Two 42 mm tubes of a suction pool cleaner end in this part, which passes their water on to a hollow head and carries a small float. With the datum midway between the tubes at the plane where they enter, and z along them toward the hose, the tubes lie at x ±29 mm and go 28 mm in, pulled home by 42 N each at 0.3 bar and pulled out by 20 N each when the cleaner is lifted, yet an owner must be able to twist them out; two ASA shells, with passages 42 mm wide, are fixed on for good at z 32, and a 50 mm float dome at x 85, z 22. A bumper's 12 x 5 mm blade, centred on x -58, enters blind from below, with its shoulder at z 9.7 and barbs catching at z 32.1; 40,000 a year, in chlorinated water and sun.

The tubes need a hold without glue that a hand can still break. Each socket opens with a 43.8 mm funnel, narrows to 41.9 mm for an 18 mm grip, then tapers to 41.6 mm over 2 mm, so a tube on the small side goes on until it is tight too. The socket wall is about 3 mm, with a bead near the mouth.

Every hollow opens along the tubes, so ASA can be moulded with two halves and a slide from each end; ASA also welds to ASA and stands sun. A 4.4 mm plate at z 32 is the welding face. On it, two 41 mm lips stand 2 mm up inside the shells' passages and locate them.

Three ribs, at z 11.5, 21 and 30.5, take the blade with 0.3 mm of play in the last, which the slide's draft opens to 0.5 mm in the second and 0.7 mm in the first. The first has a funnel because the blade goes in unseen, and the last ends at z 32 for the barbs. The float's lower half sits on a stalk of two 3 mm plates and a web, and has a step that locates the dome.

The part in FreeCAD (millimetres):

```python
"""Head base."""

import math
import FreeCAD as App
import Part
from FreeCAD import Vector

TUBE_D = 42
TUBE_WALL = 2
TUBE_PITCH = 58
TUBE_OFF = TUBE_PITCH / 2
SOCKET_DEPTH = 28
SOCKET_BORE, SOCKET_MOUTH, SOCKET_GRIP = 41.9, 43.8, 18  # a dry push fit for the 42 mm tube, and the length that grips
WEDGE_BORE, WEDGE_LENGTH = 41.6, 2
FIN_DRAFT = 0.6
FIN_T = 3
SLOT_PLAY = 0.3
HEAD_WALL = 2.5
HEAD_SOCKET_D, HEAD_BEAD_D = 48, 51
HEAD_SEAM = 32
HOOD_HALF = 23.6
HEAD_RIBS, HEAD_RIB_TIP, HEAD_RIB_HALF = (11.5, 21, 30.5), -64.5, 11
EGG_X, EGG_R, EGG_WALL = 85, 25, 3
STALK_Z, STALK_T = (14.4, 20.2), 3
EGG_Z, EGG_SEAM = (-7.5, 64.5), 22
ADAPTOR_OFF = -58
ADAPTOR_W = 12
ADAPTOR_T = 5


def tan(degrees):
    return math.tan(math.radians(degrees))


def outline(points):
    """A polygon; a third number rounds that corner."""
    corners = [Vector(p[0], p[1], 0) for p in points]
    edges = []
    starts, ends, arcs = [], [], []
    for i, p in enumerate(points):
        corner = corners[i]
        if len(p) > 2:
            radius = p[2]
            back = (corners[i - 1] - corner).normalize()
            ahead = (corners[(i + 1) % len(corners)] - corner).normalize()
            half = back.getAngle(ahead) / 2
            reach = radius / math.tan(half)
            middle = corner + (back + ahead).normalize() * (radius / math.sin(half) - radius)
            starts.append(corner + back * reach)
            ends.append(corner + ahead * reach)
            arcs.append(Part.Arc(starts[-1], middle, ends[-1]).toShape())
        else:
            starts.append(corner)
            ends.append(corner)
            arcs.append(None)
    for i, arc in enumerate(arcs):
        edges.append(Part.LineSegment(ends[i - 1], starts[i]).toShape())
        if arc:
            edges.append(arc)
    return Part.Face(Part.Wire(edges))


def both_sides(points):
    """The corners of an outline that is symmetric about x, from those at +y."""
    return [*points, *[(p[0], -p[1], *p[2:]) for p in reversed(points) if p[1]]]


def upright(points):
    """An outline that stands in the xz plane."""
    return outline(points).rotated(Vector(0, 0, 0), Vector(1, 0, 0), 90)


def turned(points):
    """A solid of revolution from its half section."""
    return upright(points).revolve(Vector(0, 0, 0), Vector(0, 0, 1), 360)


def web(points, half):
    """A flat upright wall, half its thickness to each side of the xz plane."""
    return upright(points).translated(Vector(0, -half, 0)).extrude(Vector(0, 2 * half, 0))


def fin(z, points, thick=FIN_T):
    """A flat rib that thins toward both sides, for a mould that opens along y."""
    reach = 65
    edge = thick / 2 - reach * tan(FIN_DRAFT)
    blank = outline(points).translated(Vector(0, 0, z - thick)).extrude(Vector(0, 0, 2 * thick))
    section = [Vector(-130, y, z + h) for y, h in both_sides([(-reach, edge), (0, thick / 2), (reach, edge)])]
    draft = Part.Face(Part.makePolygon(section + section[:1])).extrude(Vector(260, 0, 0))
    return blank.common(draft)


def socket_bore(mouth, way):
    """The seat of a drive tube, open toward way along z: a funnel, the length that grips, and a locking taper that stops the tube.
    A tube that is on the small side goes on into the taper until it is tight too."""
    seat = mouth - way * SOCKET_DEPTH
    floor = seat - way * WEDGE_LENGTH
    return turned([(0, floor), (WEDGE_BORE / 2, floor), (SOCKET_BORE / 2, seat), (SOCKET_BORE / 2, seat + way * SOCKET_GRIP),
                   (SOCKET_MOUTH / 2, mouth), (0, mouth)])


def egg_half(rim, tip, radius):
    """Half section of one end of the head float, from its axis to its rim."""
    return [(0, tip), (radius - abs(tip - rim) * tan(FIN_DRAFT), tip, radius - 0.8), (radius, rim), (0, rim)]


def at_tubes(shape):
    """A copy of the shape on the axis of each tube."""
    return [shape.translated(Vector(x, 0, 0)) for x in (TUBE_OFF, -TUBE_OFF)]


def frame(z, x, y):
    """A rectangle around the adaptor's axis at height z, from its half sizes."""
    return Part.makePolygon([Vector(ADAPTOR_OFF + x, y, z), Vector(ADAPTOR_OFF - x, y, z), Vector(ADAPTOR_OFF - x, -y, z),
                             Vector(ADAPTOR_OFF + x, -y, z), Vector(ADAPTOR_OFF + x, y, z)])


def head_base_skin():
    plate = HEAD_SEAM - SOCKET_DEPTH + 1
    r, bead = HEAD_SOCKET_D / 2, HEAD_BEAD_D / 2
    lip = HOOD_HALF - HEAD_WALL - 0.6
    socket = turned([(0, 0), (r, 0), (r, 1.6), (bead, 2), (bead, 5), (r, 5.6), (r, HEAD_SEAM - 1), (lip, HEAD_SEAM - 1),
                     (lip - 0.1, HEAD_SEAM + 2), (0, HEAD_SEAM + 2)])
    parts = at_tubes(socket)
    # the plate that the shells are welded on, the tie between the sockets and a gusset
    side = [(TUBE_OFF + r + 0.4, r + 0.4, r), (21, r + 0.4, 20), (0, 33, 25), (-21, r + 0.4, 20), (-TUBE_OFF - r - 0.4, r + 0.4, r)]
    below_seam = Part.makeBox(260, 130, 20, Vector(-130, -65, HEAD_SEAM - 20))
    parts.append(fin(HEAD_SEAM, both_sides(side), 2 * (plate - 0.6)).common(below_seam))
    parts.append(fin(3.5, both_sides([(9, 9), (-9, 9)]), 2.6))
    parts.append(web([(-7, 15), (7, 15), (7, HEAD_SEAM - 1), (-7, HEAD_SEAM - 1)], 1.2))
    for z in HEAD_RIBS:
        parts.append(fin(z, both_sides([(-44, HEAD_RIB_HALF + 3), (HEAD_RIB_TIP, HEAD_RIB_HALF, 3), (HEAD_RIB_TIP - 0.5, 0)])))
    # the lower shell of the head float on its stalk
    egg = turned(egg_half(EGG_SEAM, EGG_Z[0], EGG_R)).translated(Vector(EGG_X, 0, 0))
    parts.append(egg.cut(Part.makeCone(2.4, 1.6, 2.4, Vector(EGG_X, 0, EGG_Z[0] - 1.2))))
    foot, top = TUBE_OFF + r - 1.5, EGG_X - EGG_R + 1
    for z in STALK_Z:
        parts.append(fin(z, both_sides([(foot - 1, 7), (foot + 4, 5), (top + 0.5, 5.5)]), STALK_T))
    parts.append(web([(foot, 8), (foot + 5, EGG_SEAM - 7), (top + 0.4, EGG_SEAM - 8), (top, EGG_SEAM - 1), (foot + 5, EGG_SEAM - 1),
                      (foot, EGG_SEAM + 5)], 1.3))
    return parts[0].multiFuse(parts[1:]).removeSplitter()


def head_base_lower_rooms():
    """The tubes' seats, and the adaptor's slot with a funnel in the first rib."""
    rooms = at_tubes(socket_bore(0, -1))
    slot = []
    for z in (0, HEAD_SEAM + 1):
        grow = (HEAD_SEAM - z) * tan(FIN_DRAFT)
        slot.append(frame(z, (ADAPTOR_T + SLOT_PLAY) / 2 + grow, (ADAPTOR_W + SLOT_PLAY) / 2 + grow))
    rooms.append(Part.makeLoft(slot, True, True))
    first = HEAD_RIBS[0] - FIN_T / 2
    rooms.append(Part.makeLoft([frame(0, ADAPTOR_T / 2 + 0.9, ADAPTOR_W / 2 + 2.3),
                                frame(first, ADAPTOR_T / 2 + 0.8, ADAPTOR_W / 2 + 2.2),
                                frame(first + 2.2, ADAPTOR_T / 2, ADAPTOR_W / 2)], True, True))
    return rooms


def head_base_upper_rooms():
    """The ways up into the shells, and the inside of the float with its step."""
    bore, floor = TUBE_D / 2 - TUBE_WALL - 0.2, SOCKET_DEPTH + WEDGE_LENGTH
    rooms = at_tubes(turned([(0, floor), (bore, floor), (bore + 0.15, HEAD_SEAM + 2), (0, HEAD_SEAM + 2)]))
    inside = turned(egg_half(EGG_SEAM, EGG_Z[0] + EGG_WALL + 0.6, EGG_R - EGG_WALL))
    step = turned([(0, EGG_SEAM - 2), (EGG_R - 1.25, EGG_SEAM - 2), (EGG_R - 1.2, EGG_SEAM), (0, EGG_SEAM)])
    rooms += [shape.translated(Vector(EGG_X, 0, 0)) for shape in (inside, step)]
    return rooms


base = head_base_skin()
for room in head_base_lower_rooms() + head_base_upper_rooms():
    base = base.cut(room)

result = base.removeSplitter()
Part.show(result)
```
